- Three of these, one behind the other in a space 60 mm long, hold an umbilical's lines in a steel channel, so that a pull never reaches the couplers.
- The channel is 116 mm wide inside, with 12 mm corner radii. A flat bar closes it 74 mm above its floor.
- The blocks are glued under the bar, which is bolted down on two steel posts. These stand in the channel's middle, one at each end of the 60 mm space, and take the pull. They are 16 mm wide; beside them the ends are open, and the squeezed rubber can bulge out there.
- Lines, from the channel's middle and floor: two 29 mm oil hoses at ±36 and 59 up. At 20 up: a 14 mm drain hose at −38, a 14 mm cable at −17 and a 12 mm water hose at +24.
- The lines already have their end fittings on when they are laid in.
- Pull: 2 kN on the set, about 670 N a block.
- Water, silt and traces of oil.
- 90 a year.

The lines need an even grip that does not crush them, and their end fittings cannot pass through closed holes. An NBR block tolerates oil and can be cut from 20 mm sheet without a mould, so three fill the 60 mm space.

Every hole is 0.9 of its line's diameter: 26.1 mm for the oil hoses, 12.6 for drain and cable, 10.8 for water. A 0.5 mm slit runs from each hole to a free edge, sideways for the two large hoses and down for the small lines. Each line is pressed in through its slit, and the channel then holds the slit shut.

The block is 83 mm high when free and is squeezed to 74, or 11 %, which adds to the grip. It fills the channel's 116 mm width, and its lower corners have a radius of 14 mm to clear the channel's bends. How much each line holds before it slips depends on wet friction, and has to be tested.

The model, in CadQuery:

```python
"""Grip block. Bonded under the bar. The umbilical's five lines are pressed through the slits into undersize holes. The bar squeezes the blocks by a ninth, and the posts take their pull, which so stays off the couplers. y = 0 is the channel's middle and z = 436 its floor; the block is drawn free, and so starts 4.5 below that floor."""

from math import atan2, degrees, radians, sin
import cadquery as cq

SIDES = (-1, 1)  # left, right
ROOF_Z = 515
ROOF_L = 583
REAR_X = 660
REAR_CREASE_Z = 438
REAR_LEAN = degrees(atan2(REAR_X - ROOF_L, ROOF_Z - REAR_CREASE_Z))
TAIL_Y = 66
TAIL_Z0 = 428
TAIL_T = 8
TAIL_BEND = 12
LOW_LINE_Z = 456
SOCKET_Y = -17
WATER_Y = 24
MAIN_Y = 36
MAIN_Z = 474
MAIN_HOSE = 29
DRAIN_HOSE = 14
DRAIN_Y = -38
UMBILICAL_D = 14
WATER_SUPPLY_HOSE = 12  # the umbilical's long water line: 1/4 inch, bore 6.3
GRIP_T = 20
GRIP_TOP = 510
GRIP_SQUEEZE, GRIP_HOLE, GRIP_SLIT = 4.5, 0.9, 0.5  # at the blocks' top and at their bottom; a hole's share of its line's diameter

TAIL_ELBOW = (30, 40, 41, 30, 45, 62)


def hose_mouth_z(z, fitting):
    """The height where the hose leaves a fitting on the rear wall."""
    rise, turn, reach = fitting[3:6]
    return z + rise * sin(radians(REAR_LEAN)) + reach * sin(radians(REAR_LEAN - turn))


TAIL_FLOOR = TAIL_Z0 + TAIL_T
MAIN_LINE_Z = hose_mouth_z(MAIN_Z, TAIL_ELBOW)

y, low, top = TAIL_Y - TAIL_T, TAIL_FLOOR - GRIP_SQUEEZE, GRIP_TOP + GRIP_SQUEEZE
lines = [(s * MAIN_Y, MAIN_LINE_Z, MAIN_HOSE, 90 - 90 * s) for s in SIDES] + [(at_y, LOW_LINE_Z, d, -90) for at_y, d in ((DRAIN_Y, DRAIN_HOSE), (SOCKET_Y, UMBILICAL_D), (WATER_Y, WATER_SUPPLY_HOSE))]
block = (
    cq.Workplane("XY", origin=(0, 0, low))
    .box(GRIP_T, 2 * y, top - low, centered=(True, True, False))
    .edges("|X and <Z")
    .fillet(TAIL_BEND + 2)
)
for at_y, z, d, slit in lines:
    place = cq.Workplane("YZ", origin=(0, at_y, z)).transformed(rotate=(0, 0, slit))
    block = block.cut(place.circle(GRIP_HOLE * d / 2).extrude(GRIP_T / 2, both=True))
    block = block.cut(place.rect(30, GRIP_SLIT, centered=(False, True)).extrude(GRIP_T / 2, both=True))

result = block
```
